Front barrel of an underwater linear actuator: it encloses the lead screw's nut and keeps out the sea at 3.1 MPa. Datum: its seat on the bulkhead's flange, distances forward.

- The bulkhead's flange is 40 across, with four M2.5 screws on a 34 circle. Its spigot, 27.95 across, carries an O-ring and ends at 7.
- On a bearing, level with the spigot's end, lies a sleeve's flange, 21.8 across and 2 thick, which the barrel must hold down. The sleeve itself is 18.3 across.
- The nut, 18.2 across, travels between 46 and 120.
- A rod guide screws in at the front, M20 × 1, seating at 134. Its sealing spigot is 20.9 across and 5.8 long; the thread ends 13.3 behind the seat.
- A frame rail's upper edge lies 22 below the axis at the seat and 18 at the front, and 10 to one side.

End-stop force is 690 N. 200 a year.

All the fits share one axis, so this is a turned part, in anodised 6061.

The 40 mm flange matches the bulkhead and clears the rail, √(22² + 10²) = 24 mm from the axis, by about 4 mm. It is 10 mm thick. The 28 mm recess is 7.3 mm deep, 0.3 more than the spigot, so the barrel seats on the flange alone. The next shoulder holds the sleeve. At 9 it would only meet it: a bearing's ring may be 0.12 mm narrow, and the sleeve would then be loose by as much. So this shoulder lies at 9.1, and a shim of 0.1 to 0.22 mm between the bearing's outer ring and the sleeve, chosen to the measured gap, takes up the room.

The bore is 18.5 mm, 0.15 mm clear of the nut all round. At the front come a thread relief, the M20 × 1 thread and a 21 mm sealing bore with a lead-in for the O-ring.

The outside is 26 mm, then 25 mm. The thinnest wall under pressure all the way round, 2 mm, lies at the front seal: 3.1 × 12.5 / 2 = 19 MPa. Between each 2.9 mm screw hole and the recess only 17 − 1.45 − 14 = 1.55 mm is left, but over so small a width the sea bends it with just 0.5 × 3.1 × (2.9 / 1.55)² = 5 MPa.

At the end stop each of the four screws takes 690 / 4 = 173 N, about 51 MPa in an M2.5 thread.

CAD program (CadQuery, mm):

```python
"""Actuator tube. z runs forward, and the seat on the bulkhead's flange is z = 98."""

import cadquery as cq

RAM_FLANGE_R = 20
RAM_SCREW_R = 17
RAM_BEARING = 98
RAM_NOSE = 232
SLEEVE_FLANGE = 2
SHIM_ROOM = 0.1  # over the sleeve's flange; a shim under the sleeve fills this and what the bearing's ring lacks in width
RAM_RELIEF = 0.3  # over the end of the bulkhead's spigot, so that the tube seats on its flange alone
CLEARANCE = {2: 2.4, 2.5: 2.9, 3: 3.4, 4: 4.5, 5: 5.5, 6: 6.6}
RAM_STEP = 168


def ram_tube_section():
    z = RAM_BEARING
    return cq.Workplane("XZ").polyline([
        (14.4, z), (RAM_FLANGE_R, z), (RAM_FLANGE_R, z + 9.5), (RAM_FLANGE_R - 0.5, z + 10),
        (13, z + 10), (13, RAM_STEP), (12.5, RAM_STEP + 1),
        (12.5, RAM_NOSE), (10.9, RAM_NOSE), (10.5, RAM_NOSE - 1),
        (10.5, RAM_NOSE - 6), (9.5, RAM_NOSE - 6), (9.5, RAM_NOSE - 19), (9.25, RAM_NOSE - 19),
        (9.25, z + 7 + SLEEVE_FLANGE + SHIM_ROOM), (11, z + 7 + SLEEVE_FLANGE + SHIM_ROOM),
        (11, z + 7 + RAM_RELIEF), (14, z + 7 + RAM_RELIEF), (14, z + 1),
    ]).close()


bore = cq.Workplane("XY", origin=(0, 0, RAM_NOSE)).circle(20 / 2).extrude(-16)
screws = (
    cq.Workplane("XY", origin=(0, 0, RAM_BEARING + 10))
    .polarArray(RAM_SCREW_R, 45, 360, 4)
    .circle(CLEARANCE[2.5] / 2)
    .extrude(-10)
)

pipe = ram_tube_section().revolve(360, (0, 0), (0, 1)).cut(bore).cut(screws)

result = pipe
```
